A status light on a circuit board has to be seen from outside a motor's metal cover, as an even dot and not a glaring point.

Depths are from the cover's outer face.
- The cover has a stepped hole: 4.0 mm across to a depth of 0.8 mm, then 3.0 mm through to its inner face at 1.5 mm.
- The board, with a small surface-mounted LED under the hole, lies at 3.5 mm. The part must not touch the LED.
- The outer face should be flush, and a push from outside must not drive the part in.
- Dry indoor use, with fingers and dust.
- 1,000 a year.

Opal acrylic scatters the light, so the whole face glows. At 1,000 a year a piece this small is turned from rod, show face first, and needs no mould.

- The head is 3.92 mm across and 0.8 mm high. It rests on the hole's step, so it sits flush and can't be pushed through.
- The stem is 2.92 mm across. Both diameters leave 0.08 mm for adhesive.
- Overall length is 2.3 mm. The stem reaches 0.8 mm past the cover's inner face to gather light, and stops 1.2 mm above the board to leave room for the LED.
- A 0.3 mm chamfer on the stem guides it into the hole; the face has a 0.15 mm edge.

The part in CadQuery (millimetres):

```python
"""LED window. A stepped light pipe; z = 0 is its face, flush with the cover."""

import cadquery as cq

SEAM = 0.15  # chamfer on each side of a seam
LEAD_IN = 0.3
WINDOW_HEAD_D, WINDOW_HEAD_H, WINDOW_STEM_D, WINDOW_LENGTH = 4, 0.8, 3, 2.3
WINDOW_PLAY = 0.08  # room for adhesive


def turned(outline):
    """The solid of an outline of (radius, z) points."""
    return cq.Workplane("XZ").polyline(outline).close().revolve(360, (0, 0), (0, 1))


head, stem = (WINDOW_HEAD_D - WINDOW_PLAY) / 2, (WINDOW_STEM_D - WINDOW_PLAY) / 2

result = turned([(0, 0), (head - SEAM, 0), (head, -SEAM), (head, -WINDOW_HEAD_H), (stem, -WINDOW_HEAD_H),
                 (stem, LEAD_IN - WINDOW_LENGTH), (stem - LEAD_IN, -WINDOW_LENGTH), (0, -WINDOW_LENGTH)])
```
